When a slide overruns, its end face hits two rubber-like bumpers. This part carries one bumper, out from an aluminium end piece.

Measure from the end piece's face. There is a reamed hole, 6.0 across and 7.5 deep, on the part's axis. The slider must meet the bumper's free end 63 mm from that face. The bumper is a polyurethane tube, 14 outside, 6 bore, 26 long, and it shortens by about 8 in a full stop. Moving parts pass close by, so everything must stay within a 16 mm circle about the axis.

Load: 1.2 kN along the axis, rarely, and nothing in normal running. The bumper must stay on through vibration, yet pull off by hand tool when it is worn. Dry, dusty, some grease. Four per slide makes 4,800 a year.

A round part in these numbers comes off a bar lathe, so I choose free-cutting steel 11SMnPb30, turned and blackened.

The length follows from the stop: 63 less the 26 bumper leaves a 37 mm body. I make it 14 across, which stays inside the 16 mm circle. A bumper 14 outside doesn't: squeezed from 26 to 18 at the same volume, it swells to about 14 × √(26/18) = 16.8 mm, 0.4 a side outside the circle and rather more at its middle, so it can rub on the moving parts in a full stop. I therefore ask the bumper's designer for a tube 12 outside, with the same bore and length. It swells to about 14.4, or to about 12 × √(1 + 1.5 × 8/18) = 15.5 at its middle if its ends stick and can't spread. The 14 tube has (14² − 6²)/(12² − 6²) = 1.5 times its section, so the polyurethane must be about 1.5 times as stiff, to take the same 1.2 kN at 8 mm. The post's 14 supports the tube's whole end, and leaves it 1 mm a side to spread on.

At one end a 6.03 pin, 7 long, presses into the 6.0 hole. It only holds the post in place. The blow goes through the shoulder round it, 126 mm², which puts under 10 MPa on the aluminium.

At the other end a 6.3 peg grips the tube's 6 mm bore. It is 8 long, so when the bumper shortens from 26 to 18 the slider still doesn't reach it. Both pin and peg are knurled for hold, and chamfered 0.5 to start them.

The model, in CadQuery:

```python
"""Stop post."""

import cadquery as cq

BODY_L = 552
STROKE, OVERTRAVEL = 300, 10
TRAVEL = STROKE + OVERTRAVEL
LEAD_IN = 0.5
PRESS = 0.03
POST_D = 14  # the bumper must be 12 outside, in a polyurethane 1.5 times as stiff as a 14 one needs, to swell within the 16 mm circle
POST_PIN = 6
POST_IN = 7
POST_PEG = 8
BUMPER_L, BUMPER_GRIP = 26, 0.3  # two polyurethane tube springs stop 47 kg from 500 mm/s in 8 mm, with 2.4 kN
SLIDER_L = 116
POST_L = (BODY_L - SLIDER_L - TRAVEL) / 2 - BUMPER_L

post = (
    cq.Workplane("XY")
    .circle(POST_D / 2)
    .extrude(POST_L)
    .faces("<Z")
    .workplane()
    .circle((POST_PIN + PRESS) / 2)
    .extrude(POST_IN)
    .faces(">Z")
    .workplane()
    .circle((POST_PIN + BUMPER_GRIP) / 2)
    .extrude(POST_PEG)
    .faces("<Z or >Z")
    .edges()
    .chamfer(LEAD_IN)
)

result = post
```
